Two coil springs throw a switch's crank over its dead centre. Each needs a rod that guides it and passes its force to the crank: 105 N at the ends of travel, 232 N at dead centre.

Take the crank pin's centre as datum. The pin is 4 mm thick, and leaves 1.9 mm between the crank's arm and its own head. The arm's end is round, of 4 mm radius, and the spring overhangs it. The spring is 11 mm outside and 7.4 inside.

At its far end the rod slides through a rocking block 4.6 mm thick, whose slot is 1.7 x 6.2 mm at its narrowest. The block's axis is 30.05 mm from the datum at the ends of travel and 24.0 at dead centre. The case wall is 9.5 mm beyond that axis. A 2 mm pin through the block has to hold rod, spring and block together before they are fitted.

It works greased and enclosed, for 20,000 operations. Yearly need: 60,000.

Everything the rod does lies in one plane, so it is a flat stamping of 1.52 mm steel, zinc plated.

The spring pushes on two shoulders, 11 mm across like the spring itself. They stand 4.2 mm from the pin's centre, because the spring overhangs the crank's arm and has to clear its 4 mm round end. The eye is 4.2 mm, free on its pin. At 232 N the pin presses on it with 232 / (4 x 1.52) = 38 MPa.

Beyond the shoulders the rod is 6 mm wide, which fits the 7.4 mm spring and the block's slot. It ends 33.05 mm from the pin. At full reach it still passes right through the block, and at dead centre it stops about 0.4 mm short of the case wall.

The block's pin runs in a slot 2.2 mm wide. The slot allows the 6.05 mm stroke and 0.3 mm more at each end, so it never stops the crank, yet it holds the spring squeezed while the drive is built. 1.9 mm of steel remains on each side.

The model, in build123d:

```python
"""Spring rod."""

from math import hypot, radians, sin
from build123d import *

CUT = Mode.SUBTRACT
PLAY = 0.2
STEEL = 1.52
TURN = 90
CRANK_R = 14.5
EYE_R = 4
PIVOT_Y = 38.5
PIN_R = 2
KEEPER_R = 1
ROD_WIDTH = 6
ROD_SHOULDER = 4.2
PIVOT_SEAT = 2.3
THROW = CRANK_R * sin(radians(TURN / 2))
ROD_SPAN = hypot(THROW, PIVOT_Y - THROW)
ROD_STROKE = ROD_SPAN - PIVOT_Y + CRANK_R
DRIVE_SPRING = (1.8, 11, 6.5, 28.5, ROD_SPAN - ROD_SHOULDER - PIVOT_SEAT)


def span(x0, x1, y0, y1, mode=Mode.ADD):
    Polygon((x0, y0), (x1, y0), (x1, y1), (x0, y1), align=None, mode=mode)


with BuildPart() as rod:
    with BuildSketch() as outline:
        seat = DRIVE_SPRING[1] / 2
        Polygon((-EYE_R, 0), (EYE_R, 0), (seat, ROD_SHOULDER), (-seat, ROD_SHOULDER), align=None)
        span(-ROD_WIDTH / 2, ROD_WIDTH / 2, 0, ROD_SPAN + 3)
        fillet(outline.vertices().group_by(Axis.Y)[-1], 2)
        Circle(EYE_R)
        Circle(PIN_R + 0.1, mode=CUT)
        with Locations((0, ROD_SPAN - ROD_STROKE / 2)):  # the keeper pin in this slot makes rod, spring and pivot one cartridge
            SlotCenterToCenter(ROD_STROKE + 2 * PLAY, 2 * KEEPER_R + PLAY, rotation=90, mode=CUT)
    extrude(amount=STEEL / 2, both=True)

result = rod.part
```
